On top of a small quadcopter, one piece carries the camera, video transmitter and antenna. Datum: centre of the plate below, upper face, y rearward, z up, in mm.
- It rides on four rubber mounts at (±12.4, ±21.3), 4 diameter and 6 high, with M2 studs 4 long on top. The studs need metal threads: brass inserts, 3 diameter and 3 long. It may touch the plate only in a crash.
- Transmitter: 30 square, M2 holes on a 25.5 square, its can 2 above the board. It hangs from M2 screws and needs cooling air.
- Camera: 14 wide, two M2 holes a side, 8 apart, the lower pair at y -40.3, z -2.7. It tilts 0 to 35 degrees upward and stays put. The lens reaches 6.2 ahead of that axis and needs protection.
- The plate's front edge is at y -27.2. Ahead of it lies the propeller guard, its top at z -11.4, with the propellers just below that height.
- Antenna: upright 5.4 sleeve at y 29.3, foot at z 4.5, coaxial lead below.
- 3,000 a year; at most two mould slides.

Because it stands exposed on top and must spare the camera in a knock, I mould it in TPU. The deck is a flat 2 mm plate, which needs only a flat cavity. Legs hang from it and end 1 mm above the motor plate, so that they land there in a crash.

Each rubber mount stands in a 5.4 mm pocket with 0.7 mm of clearance; the front pockets are open toward the inside. Above each mount, a 2.7 mm hole grips the brass insert and leaves room for the stud's end.

Two cheeks, 2.5 mm thick, flank the camera and reach 2.8 mm ahead of the level lens. The lower screws are the pivot, and the upper ones run in arcs of 8 mm radius that end at 0 and 35 degrees. Tightened, all four squeeze the cheeks on to the camera. The cheeks' holes use the two slides.

Seats 2.5 mm high keep the transmitter's can off the deck, and five slots let air through. The antenna presses into a 5.2 mm bore, down to a shoulder.

The part in CadQuery (millimetres):

```python
"""Canopy. Its z = 0 is the deck's top, 12 above the brief's datum.

PLATE_Z, PLATE_TOP, INSERT_Z, DECK_Z, ANTENNA_Z and PIVOT_Z count from a level 24 below that datum.
"""

import math
import cadquery as cq

PLATE_Z, PLATE_T = 22, 2
PLATE_TOP = PLATE_Z + PLATE_T
STACK = 25.5  # standard M2 square of flight boards and video transmitters
M2_CLEAR = 2.2
DRAFT = 1
DAMPER_XY = (12.4, 21.3)
DAMPER_H = 6
DAMPER_STUD = 4
POCKET_D, LEG_GAP = 5.4, 1  # pocket and plate stop the canopy in a crash
INSERT_D = 3
BOSS_D = 6.2
INSERT_Z, INSERT_HOLE = PLATE_TOP + DAMPER_H, INSERT_D - 0.3  # the hole is narrower than the knurl
DECK_Z, DECK_T = 36, 2
LEG_H = DECK_Z - PLATE_TOP - LEG_GAP
CHEEK_X, CHEEK_T, CHEEK_ROOT, CHEEK_Y, BRIDGE_Y = 7, 2.5, -24, -28, -29.6
TAIL_Y, TAIL_T, TAIL_H = 25.5, 1.3, 9
FRONT_EDGE = [(17, -13.6), (17, -23), (12.3, CHEEK_Y)]
REAR_EDGE = [(14, TAIL_Y), (17, 21.5), (17, 19.5), (15.3, 17.5)]
DECK = [(0, TAIL_Y), *REAR_EDGE, (15.3, -12), *FRONT_EDGE, (CHEEK_X, CHEEK_Y), (CHEEK_X, BRIDGE_Y), (0, BRIDGE_Y)]
FRONT_LEG = [*FRONT_EDGE, (8, CHEEK_Y), (8, -26.4), (10.2, -26.4), (10.2, -20.4),
             (11.5, -19.1), (15.4, -19.1), (15.4, -13.6)]  # a skirt and a boss for the damper
WINDOW = [(0, TAIL_Y - TAIL_T), (6.8, TAIL_Y - TAIL_T), (9.6, 18.8), (5, 15.8), (0, 15.8)]
REAR_LEG = [*REAR_EDGE, (10.3, 17.5), *WINDOW[2:0:-1], (6.8, TAIL_Y)]
EYE = [(2.8, -21), (9, -15.2), (12.5, -15.2), (13.2, -17), (7, -23)]
NOSE = [(0, -24.1), (1.5, -24.1), (0, -25.5)]
SLOTS, SLOT_PITCH, SLOT_L, SLOT_W = 5, 4, 18.5, 1
CHEEK = [(CHEEK_ROOT, 0), (-45, 0), (-49.3, -6), (-49.3, -18), (-44.5, -22), (-32, -22), (CHEEK_Y, -19), (CHEEK_Y, -LEG_H), (CHEEK_ROOT - 0.3, -LEG_H)]
CHEEK_R, RECESS_D, RECESS = 5, 4, 1
SPACER_D, SPACER_H = 4.2, 2.5
ANTENNA_Y = 29.3
ANTENNA_Z = 28.5
SOCKET_D, SOCKET_BORE, SOCKET_DROP, COAX_HOLE = 8.4, 5.2, 3.5, 3.4  # grips the sleeve, which stands on a shoulder
PIVOT_Y, PIVOT_Z, SCREW_PITCH = -40.3, 21.3, 8
TILT_MAX = 35


def four(x, y):
    """Front left, front right, rear right, rear left."""
    return [(-x, -y), (x, -y), (x, y), (-x, y)]


CHEEK_FACE = cq.Plane(
    origin=(CHEEK_X, 0, PIVOT_Z + SCREW_PITCH - DECK_Z),
    xDir=(0, 1, 0),
    normal=(1, 0, math.tan(math.radians(DRAFT / 2))),
)


def slope(height):
    return height * math.tan(math.radians(DRAFT))


def both_sides(half):
    """A closed outline from its right half, which starts and ends on x = 0."""
    return [*half, *[(-x, y) for x, y in half[-2:0:-1]]]


def outline(points):
    """A closed wire, counterclockwise from clockwise points."""
    return cq.Wire.makePolygon([cq.Vector(x, y, 0) for x, y in points[::-1]], close=True)


def drafted(wire, top, height, grow=-1):
    """A solid that hangs from a wire at the height top and narrows (or widens, with grow=1) downwards."""
    end = wire.offset2D(grow * slope(height), "intersection")[0]
    solid = cq.Solid.makeLoft(
        [wire.translate(cq.Vector(0, 0, top)), end.translate(cq.Vector(0, 0, top - height))]
    )
    return cq.Workplane(obj=solid)


def around_pivot(radius, angle):
    angle = math.radians(angle)
    return (pivot[0] + radius * math.cos(angle), pivot[1] + radius * math.sin(angle))


def tilt_slot(width):
    """The pivot's hole and the arc slot around it."""
    low, middle, high = 90 - TILT_MAX, 90 - TILT_MAX / 2, 90
    inner, outer = SCREW_PITCH - width / 2, SCREW_PITCH + width / 2
    x, y = around_pivot(SCREW_PITCH, low)
    low_end = (
        x + width / 2 * math.sin(math.radians(low)),
        y - width / 2 * math.cos(math.radians(low)),
    )
    x, y = around_pivot(SCREW_PITCH, high)
    high_end = (x - width / 2, y)
    return (
        cq.Workplane(outside)
        .moveTo(*around_pivot(outer, high))
        .threePointArc(around_pivot(outer, middle), around_pivot(outer, low))
        .threePointArc(low_end, around_pivot(inner, low))
        .threePointArc(around_pivot(inner, middle), around_pivot(inner, high))
        .threePointArc(high_end, around_pivot(outer, high))
        .close()
        .moveTo(*pivot)
        .circle(width / 2)
    )


pivot = (PIVOT_Y, PIVOT_Z - DECK_Z)
outside = cq.Plane(origin=(CHEEK_X + CHEEK_T, 0, 0), xDir=(0, 1, 0), normal=(1, 0, 0))

canopy = cq.Workplane("XY").polyline(DECK[::-1]).close().extrude(-DECK_T)

# legs and tail with draft
for leg in (FRONT_LEG, REAR_LEG):
    canopy = canopy.union(drafted(outline(leg), -DECK_T, LEG_H - DECK_T))

# cheek, its inner face drafted
cheek = cq.Workplane(outside).polyline(CHEEK).close().extrude(-2 * CHEEK_T)
cheek = (
    cheek.edges("|X")
    .filter(lambda e: e.Center().y < CHEEK_Y - 1 and e.Center().z < -1)
    .fillet(CHEEK_R)
)
cheek = cheek.intersect(cq.Workplane(CHEEK_FACE).rect(120, 120).extrude(4 * CHEEK_T))
canopy = canopy.union(cheek)

# the camera's pivot and tilt slot, each with a recess for the screw's head
for width, depth in ((M2_CLEAR, 2 * CHEEK_T), (RECESS_D, RECESS)):
    canopy = canopy.cut(tilt_slot(width).extrude(-depth))

canopy = canopy.cut(cq.Workplane("XY").polyline(EYE[::-1]).close().extrude(-DECK_T))

# a pocket for each damper and a hole for its insert; the front one has a boss, cut back to the window's edge
dampers = four(*DAMPER_XY)[1:3]
boss_h = DECK_Z - DECK_T - INSERT_Z
boss = cq.Workplane(
    obj=cq.Solid.makeCone(
        BOSS_D / 2 - slope(boss_h),
        BOSS_D / 2,
        boss_h,
        cq.Vector(*dampers[0], INSERT_Z - DECK_Z),
        cq.Vector(0, 0, 1),
    )
).cut(drafted(outline(EYE), -DECK_T, boss_h, grow=1))
canopy = canopy.union(boss)
canopy = canopy.cut(
    cq.Workplane("XY", origin=(0, 0, -LEG_H))
    .pushPoints(dampers)
    .circle(POCKET_D / 2)
    .extrude(DAMPER_H - LEG_GAP, taper=DRAFT / 2)
)
canopy = canopy.cut(
    cq.Workplane("XY", origin=(0, 0, INSERT_Z - DECK_Z))
    .pushPoints(dampers)
    .circle(INSERT_HOLE / 2)
    .extrude(DAMPER_STUD + 0.7)
)
canopy = canopy.mirror("YZ", union=True)

tail_x = WINDOW[2][0]
tail = [(-tail_x, TAIL_Y), (tail_x, TAIL_Y), (tail_x, TAIL_Y - TAIL_T), (-tail_x, TAIL_Y - TAIL_T)]
canopy = canopy.union(drafted(outline(tail), -DECK_T, TAIL_H - DECK_T))

# antenna socket
socket_wire = (
    cq.Workplane("XY")
    .moveTo(-SOCKET_D / 2, TAIL_Y - TAIL_T / 2)
    .lineTo(SOCKET_D / 2, TAIL_Y - TAIL_T / 2)
    .lineTo(SOCKET_D / 2, ANTENNA_Y)
    .threePointArc((0, ANTENNA_Y + SOCKET_D / 2), (-SOCKET_D / 2, ANTENNA_Y))
    .close()
    .val()
)
bore = cq.Solid.makeCone(
    SOCKET_BORE / 2,
    SOCKET_BORE / 2 + slope(TAIL_H) / 2,
    DECK_Z - ANTENNA_Z,
    cq.Vector(0, ANTENNA_Y, ANTENNA_Z - DECK_Z),
    cq.Vector(0, 0, 1),
)
socket = (
    drafted(socket_wire, 0, TAIL_H)
    .cut(cq.Workplane(obj=bore))
    .cut(cq.Workplane("XY").center(0, ANTENNA_Y).circle(COAX_HOLE / 2).extrude(-2 * TAIL_H))
    .cut(
        cq.Workplane("YZ")
        .polyline([
            (TAIL_Y, 0),
            (TAIL_Y + SOCKET_DROP, -SOCKET_DROP),
            (TAIL_Y + 2 * SOCKET_D, -SOCKET_DROP),
            (TAIL_Y + 2 * SOCKET_D, 0),
        ])
        .close()
        .extrude(SOCKET_D, both=True)
    )
)
canopy = canopy.union(socket)

for opening in (WINDOW, NOSE):
    canopy = canopy.cut(
        cq.Workplane("XY").polyline(both_sides(opening)[::-1]).close().extrude(-DECK_T)
    )
canopy = canopy.cut(
    cq.Workplane("XY")
    .rarray(SLOT_L, SLOT_PITCH, 1, SLOTS)
    .slot2D(SLOT_L, SLOT_W)
    .extrude(-DECK_T)
)
canopy = canopy.cut(
    cq.Workplane("XY")
    .center(0, CHEEK_Y)
    .slot2D(2 * CHEEK_X - 0.4, SLOT_W)
    .extrude(-DECK_T)
)

# seats of the video transmitter
seats = cq.Workplane("XY").rarray(STACK, STACK, 2, 2).circle(SPACER_D / 2).extrude(-DECK_T - SPACER_H)
screws = cq.Workplane("XY").rarray(STACK, STACK, 2, 2).circle(M2_CLEAR / 2).extrude(-DECK_T - SPACER_H)
canopy = canopy.union(seats).cut(screws)

result = canopy
```
